We need the outer segment of a prosthetic right hand's index finger, which also serves as the fixed jaw for the thumb. Datum: its joint axis.

The first segment enters with an 8 mm tongue, rounded to 5.4 mm about the axis but 10 mm deep from it toward the finger's back; its 13.6 mm wide shoulder, 6.5 mm behind, is the stop when straight. The joint turns 90°. Its snap pin is 5.6 mm thick and 14.6 mm long, with a flat 2.2 mm behind the axis and, flush with that flat, a head 5.1 x 7.8 x 1.3 mm. Its neck, 4.5 mm across flats, lies 11.1 to 13.5 mm from the head's face.

The thumb's pad, 9 x 7 mm, presses with 11 N for hours, parallel to the finger's face. Its centre is 32 mm ahead and 7 mm toward the thumb from the finger's middle, give or take 1 mm. A 1 mm tendon with 25 N and a 1.5 mm return elastic both end here, the elastic under a pan-head tapping screw, 2.9 x 8 mm. The gripping pad, 49 mm ahead, takes knocks of 25 N backward and 30 N sideways. Yearly need: 30.

The thumb's pad reaches 10.5 mm from the finger's middle, well past a 14.6 mm wide finger. I therefore swell the flank into a flat anvil that reaches 11.5 mm, so that most of the pad still bears when it drifts by 1 mm. Its underside spreads 5.5 mm in 6.3 mm of height, about 41°, so it prints without support.

The rear is a fork: 8.6 mm of gap and two 3 mm cheeks make up the pin's 14.6 mm. One cheek has a recess for the pin's head, the other two ribs for its neck. A wall 1.8 mm thick, with gussets, ties the cheeks together ahead of the tongue. The heel meets the shoulder when straight.

The tendon passes through that wall and is tied round a bar, 3.2 x 4.2 mm, left between two open pockets, where the knot can be reached from outside. The elastic lies in a groove on the back and is pinched under a screw head 16 mm ahead. The screw must be no longer than 8 mm: its point already stands 1.6 mm above the rear pocket's floor, close under the tendon. The gripping pad rises in four low rings. PLA, printed on its back, puts the layers along the finger; only the curled tip needs support.

The part in CadQuery (millimetres):

```python
"""Index fingertip. The origin is on the joint's axis, in the finger's middle; the finger points along -x, palm side up, with the thumb toward +y."""

import math
import cadquery as cq

PLAY = 0.3
TONGUE_WIDTH = 8
FINGER_WIDTH, FINGER_BACK, FINGER_FACE = 14.6, 8.5, 6.5
FORK_GAP = TONGUE_WIDTH + 2 * PLAY
FORK_R, FORK_DEPTH, CROSS_WALL, CROSS_WALL_TOP = 6.2, 6.4, 1.8, 6
GUSSET, GUSSET_FOOT = 1.2, 3  # in both corners between the cross wall and the cheeks
HEEL_PROFILE = [(FINGER_FACE, -FINGER_BACK), (FINGER_FACE, -4.5), (FINGER_FACE - 0.5, -4), (FINGER_FACE - 0.5, -1), (FORK_R, -0.5)]  # meets the first segment's shoulder
FORK_FLOOR = [(-FORK_DEPTH, -2), (-FORK_DEPTH - 0.6, -4), (-FORK_DEPTH - 0.6, -FINGER_WIDTH)]  # clears the tongue's back
REAR_POCKET_WIDTH, REAR_POCKET_FLOOR, POCKET_R = 8.2, 1.2, 0.9
FRONT_POCKET_WIDTH, FRONT_POCKET_FLOOR, TIE_BAR, TIE_ROOM = 7.2, 0, 4.2, 2.5
SCREW_AT, SCREW_SEAT, ELASTIC_PINCH, ELASTIC_KNOT = 16, -5.2, 0.8, 4.2
PAD_STEPS, PAD_STEP, HOLE_FLOOR = 4, 0.4, 1.5
ANVIL_AT, ANVIL_ROWS = (30, 4.5), [(-1, 5, 1.5), (5.3, 11, 7), (7.5, 11, 7)]
LONG_TIP = dict(
    rows=[(-8, 7.3, -8.7, 7.2, 0.9), (4, 7.3, -8.7, 7.2, 0.9), (20, 7, -8.7, 7.2, 0.88), (32, 6.7, -8, 7.2, 0.86), (42, 6.4, -6, 7.4, 0.8),
          (49, 6.1, -3.6, 8.2, 0.72), (54, 5.6, -1.8, 8.4, 0.68), (57.3, 4.8, 0, 7.8, 0.66), (59, 3.6, 1.4, 6.7, 0.62), (59.7, 2, 2.8, 5.4, 0.6)],
    rear_pocket=25.3, front_pocket=(28.5, 41.8), hole=(49, 5, 3.4), pad=(51.2, 14, 8.6), pad_step=(0.8, -2.7, -1.3))
LINE_WAY = 2.2
EYE_D, CROSS_WALL_EYE, TAIL_WAY_Z = 2, 3, 3
PIN_D, PIN_FLAT = 5.6, 2.2  # the snap pin, which is split lengthwise; under load its flat bears on a flat in the fork, so that the bore doesn't wedge the split shut
PIN_BORE = PIN_D + PLAY
HEAD_WIDTH, HEAD_LENGTH, HEAD_THICK, HEAD_R = 5.8, 7.8, 1.3, 0.8
NECK_FLATS = 4.5
BARB_LENGTH = 1.1
BARB_SPARE = 0.5
SCREW_PILOT = 2.3
SCREW_HEAD_ROOM = 6.2
RUN_IN, FAR = 6, 200  # a recess in a curved skin starts RUN_IN above its seat; FAR is beyond any piece


def across(y=0):
    """A workplane for side views (x, z); it is extruded toward -y."""
    return cq.Workplane("XZ", origin=(0, y, 0))


def block(x, y, z):
    """A box between two values on each axis."""
    size = [abs(b - a) for a, b in (x, y, z)]
    return cq.Workplane("XY").box(*size, centered=False).translate((min(x), min(y), min(z)))


def rod(start, end, d):
    way = cq.Vector(*end) - cq.Vector(*start)
    return cq.Workplane(obj=cq.Solid.makeCylinder(d / 2, way.Length, cq.Vector(*start), way))


def evened(rows, count):
    """Sections at even steps, on curves that pass through the given ones and never overshoot them."""
    steps = [math.hypot(b[0] - a[0], max(abs(v - u) for u, v in zip(a[1:5], b[1:5]))) for a, b in zip(rows, rows[1:])]
    rates = [[(v - u) / h for u, v in zip(a, b)] for a, b, h in zip(rows, rows[1:], steps)]
    slopes = [rates[0], *([2 * p * q / (p + q) if p * q > 0 else 0 for p, q in zip(a, b)] for a, b in zip(rates, rates[1:])), rates[-1]]
    for i in range(count):
        s, k = i * sum(steps) / (count - 1), 0
        while k < len(steps) - 1 and s > steps[k]:
            s, k = s - steps[k], k + 1
        t, h = s / steps[k], steps[k]
        yield [(1 + 2 * t) * (1 - t) ** 2 * a + t * (1 - t) ** 2 * h * p + t * t * (3 - 2 * t) * b + t * t * (t - 1) * h * q
               for a, b, p, q in zip(rows[k], rows[k + 1], slopes[k], slopes[k + 1])]


def section(x, y0, y1, z0, z1, mid0, mid1, crown, full):
    """An outline across x of four rounded quadrants; a fullness of 0.55 gives an ellipse, 1 nearly a rectangle."""
    keel, edges = (y0 + y1) / 2, []
    for y, mid, pole_y, pole_z, way in ((y1, mid1, crown, z1, 1), (y0, mid0, crown, z1, -1), (y0, mid0, keel, z0, 1), (y1, mid1, keel, z0, -1)):
        handles = [(x, y, mid), (x, y, mid + full * (pole_z - mid)), (x, pole_y + full * (y - pole_y), pole_z), (x, pole_y, pole_z)]
        edges.append(cq.Edge.makeBezier([cq.Vector(*p) for p in handles[::way]]))
    return cq.Wire.assembleEdges(edges)


def lofted(rows, count=12):
    """A smooth body along x through rows of sections."""
    return cq.Workplane(obj=cq.Solid.makeLoft([section(*row) for row in evened(rows, count)]))


def pin_seat():
    """The way of a snap pin through a fork: the bore with its flat, the head's oblong recess, and two ribs for the barbs."""
    half = FINGER_WIDTH / 2
    seat = rod((0, half, 0), (0, -half - PLAY, 0), PIN_BORE)
    seat = seat.cut(block((PIN_FLAT + PLAY / 2, FAR), (-FAR, FAR), (-FAR, FAR)))
    head = across(half - HEAD_THICK).rect(HEAD_WIDTH + PLAY, HEAD_LENGTH + PLAY).extrude(-RUN_IN).edges("|Y").fillet(HEAD_R)
    seat = seat.union(head)
    for side in (1, -1):
        seat = seat.cut(block((-FAR, FAR), (BARB_LENGTH + BARB_SPARE - half, -FORK_GAP / 2), (side * (NECK_FLATS + PLAY) / 2, side * FAR)))
    return seat


def pocket(start, end, width, floor):
    """A pocket with round corners, open toward the palm side."""
    return block((-end, -start), (-width / 2, width / 2), (floor, floor + FINGER_WIDTH)).edges("|Z").fillet(POCKET_R)


def fingertip(rows, rear_pocket, front_pocket, hole, pad, pad_step):
    """Outer segment: a fork, two pockets with the tendon's tie bar between them, and a pad that rises in rings."""
    wall = FORK_DEPTH + CROSS_WALL
    part = lofted([(-s, -w, w, z0, z1, (z0 + z1) / 2, (z0 + z1) / 2, 0, full) for s, w, z0, z1, full in rows], 28)
    outlines = [cq.Workplane("XY", origin=(-ANVIL_AT[0], ANVIL_AT[1], z)).ellipse(*axes).val() for z, *axes in ANVIL_ROWS]
    part = part.union(cq.Workplane(obj=cq.Solid.makeLoft(outlines, True)))

    # Side profile: flat palm face and back, a round fork, and the heel that stops the joint when straight
    profile = (
        across(FINGER_WIDTH)
        .polyline([(0, FINGER_FACE), (-FAR, FINGER_FACE), (-FAR, -FINGER_BACK), *HEEL_PROFILE, (FORK_R, FINGER_FACE - FORK_R)])
        .radiusArc((0, FINGER_FACE), -FORK_R)
        .close()
        .extrude(2 * FINGER_WIDTH)
    )
    part = part.intersect(profile)

    for k in range(PAD_STEPS):
        ahead, length, width = (size + k * step for size, step in zip(pad, pad_step))
        ring = cq.Workplane("XY", origin=(-ahead, 0, FINGER_FACE + k * PAD_STEP)).ellipse(length / 2, width / 2).extrude(PAD_STEP)
        part = part.union(ring)

    fork = (
        across()
        .polyline([(FAR, -FAR), (FAR, FAR), (-wall - 1, FAR), (-wall - 1, CROSS_WALL_TOP), (-FORK_DEPTH, CROSS_WALL_TOP), *FORK_FLOOR])
        .close()
        .extrude(FORK_GAP / 2, both=True)
    )
    part = part.cut(fork)
    for side in (1, -1):
        gusset = (
            cq.Workplane("XY", origin=(0, 0, GUSSET_FOOT))
            .polyline([(-FORK_DEPTH, side * FORK_GAP / 2), (-FORK_DEPTH, side * (FORK_GAP / 2 - GUSSET)), (GUSSET - FORK_DEPTH, side * FORK_GAP / 2)])
            .close()
            .extrude(CROSS_WALL_TOP - GUSSET_FOOT)
        )
        part = part.union(gusset)

    part = part.cut(pocket(wall, rear_pocket, REAR_POCKET_WIDTH, REAR_POCKET_FLOOR))
    part = part.cut(pocket(*front_pocket, FRONT_POCKET_WIDTH, FRONT_POCKET_FLOOR))

    # The tendon's way through the cross wall and under the tie bar
    part = part.cut(rod((-FORK_DEPTH + 1, 0, CROSS_WALL_EYE), (-wall - 1, 0, CROSS_WALL_EYE), EYE_D))
    part = part.cut(block((-front_pocket[0] - 1, TIE_ROOM - rear_pocket), (-LINE_WAY / 2, LINE_WAY / 2), (FRONT_POCKET_FLOOR, FINGER_FACE - TIE_BAR)))

    # The hole in the pad opens into the front pocket and takes the tendon's tail
    part = part.cut(cq.Workplane("XY", origin=(-hole[0], 0, HOLE_FLOOR)).ellipse(hole[1] / 2, hole[2] / 2).extrude(FINGER_WIDTH))
    part = part.cut(rod((-front_pocket[1] + 1, 0, TAIL_WAY_Z), (-hole[0], 0, TAIL_WAY_Z), LINE_WAY))

    # The elastic lies in a groove on the back, passes round the screw, pinched under half its head, and ends in a knot
    pinch, knot = SCREW_SEAT + ELASTIC_PINCH, -SCREW_AT - SCREW_HEAD_ROOM
    head_room = rod((-SCREW_AT, 0, pinch), (-SCREW_AT, 0, -FAR), SCREW_HEAD_ROOM)
    part = part.cut(head_room.cut(block((-FAR, FAR), (-FAR, -EYE_D / 2), (SCREW_SEAT, FAR))))
    part = part.cut(rod((-SCREW_AT, 0, SCREW_SEAT - 1), (-SCREW_AT, 0, FINGER_FACE), SCREW_PILOT))
    part = part.cut(block((knot, 0), (-EYE_D / 2, EYE_D / 2), (-FAR, pinch)))
    part = part.cut(rod((knot, 0, pinch), (knot, 0, -FAR), ELASTIC_KNOT))
    return part.cut(pin_seat())


result = fingertip(**LONG_TIP)
```
